One flat part inside a robot's head joins the tilting neck to the camera and both head covers. Datum: the tilt axis at mid-head; x across, y up the face.
- Neck bracket, behind: its flange lies flat on the plate from x −22 to 16 and from y 92 to 128; three M3 screws from the rear at (3, 100), (3, 120) and (−14, 110).
- Rear cover's lugs, behind: two 2.9 mm tapping screws from the front at (±39, 115).
- Face cover's posts, in front: two M3 screws from the front at (±28, 80), with no access behind for a nut.
- Camera, in front on 6 mm spacers: two M3 screws from the rear at (±22.5, 150). Its USB-C plug enters from behind at (−36, 150).
- Load: a head of 0.9 kg, and the tilt drive's peak of 5 Nm.
- Room: 65 mm to each side.
- 120 a year.

All four neighbours meet in one plane, so a flat sheet does the job: 3 mm 5052-H32, laser-cut, with the small holes made in a jig.

The direction of each screw decides its hole. Neck bracket and face cover screw into the plate, so those five holes are threaded M3. Three millimetres give six turns, enough for a light head, and the face comes off from the front with no nut to hold. The rear cover's and camera's screws pass through, so those four holes are 3.4 mm. A 13 mm hole lets the camera's plug through.

The plate is 94 mm wide from y 108 up to 164 and narrows to 66 at its foot. The tilt drive's peak bends it where the neck bracket ends. At that bracket's lower edge the plate is about 82 mm wide, but only 38 mm of it lie on the bracket. If these take the whole 5 Nm, they see some 88 MPa, against a yield of at least 160, so the plate holds.

The model, in CadQuery:

```python
"""Head plate. Drawn flat: X across, Y up the face from the tilt axis, Z backward from the plate's rear face, which lies 22 in front of that axis."""

import cadquery as cq

CLEAR = {2: 2.4, 3: 3.4, 4: 4.5, 5: 5.5, 6: 6.6, 8: 9}
HEAD_PLATE = 3
HEAD_PLATE_Z = (70, 164)
HEAD_FLANGE_Z = (92, 128)
CAMERA_Z = 150
CAMERA_HOLES = 45
FACE_POST = (28, 80)
SKULL_LUG = (39, 115)


def mirrored(points):
    """An outline that is symmetric about its second axis, from its right half."""
    return [*points, *((-x, y) for x, y in reversed(points))]


def head_flange_holes():
    return [(x, sum(HEAD_FLANGE_Z) / 2 + dz) for x, dz in ((3, 10), (3, -10), (-14, 0))]


low, high = HEAD_PLATE_Z
plate = (
    cq.Workplane("XY")
    .polyline(mirrored([(33, low), (47, 108), (47, high)]))
    .close()
    .extrude(-HEAD_PLATE)
    .edges("|Z")
    .fillet(6)
    .faces(">Z")
    .workplane(origin=(0, 0, 0))
    .pushPoints(head_flange_holes() + mirrored([FACE_POST]))
    .hole(3)
    .pushPoints(mirrored([SKULL_LUG, (CAMERA_HOLES / 2, CAMERA_Z)]))
    .hole(CLEAR[3])
    .pushPoints([(-36, CAMERA_Z)])
    .hole(13)  # the camera's plug
)

result = plate
```
